Cables rise along the upright axis of a robot and twist by half a turn each way as it swings. We need a guard where they leave the turning iron frame.

Levels are from the robot's feet. The frame has a round hole of 74 mm, left rough as cast, from level 284 to 326. Inside it, coaxial, stands a fixed steel tube, 63 mm inside and 70 outside, that ends at level 310. The frame turns round this tube, so the guard must not touch it.

The cables and an air hose fill about 600 mm² together and must stay free to twist. They should not rub on the tube's end or on the casting. Dust and some oil get in. 1,500 a year.

A plain rubber ring does this. It sits in the hole above the tube, from level 312 to 324, so it clears the tube by 2 mm and stays below the deck.

The rough hole varies in size, so the ring is 76.5 mm outside: 2.5 mm of squeeze holds it without machining or glue. Its free bore is 63 mm. Pressed in, it closes to about √(74² − 76.5² + 63²) = 60 mm. The rubber then stands about 1.5 mm inside the tube's edge and keeps the cables off it.

The cables fill 600 / 2,820 = 21% of that opening, so they can twist freely.

NBR bears the oil, and compression moulding gives the ring directly, with smooth faces where the cables rub.

CAD program (FreeCAD, mm):

```python
"""Deck grommet, free as moulded. z = 0 is its lower face, which sits at level 312 from the robot's feet."""

import FreeCAD as App
import Part
from FreeCAD import Vector

DECK_HOLE = 74
DECK_BORE = 63
GROMMET_LENGTH = 12


def ring(bore, d, start, end):
    base = Vector(0, 0, start)
    outside = Part.makeCylinder(d / 2, end - start, base)
    return outside.cut(Part.makeCylinder(bore / 2, end - start, base))


piece = ring(DECK_BORE, DECK_HOLE + 2.5, 0, GROMMET_LENGTH)  # the hole is left as cored

result = piece
Part.show(result)
```
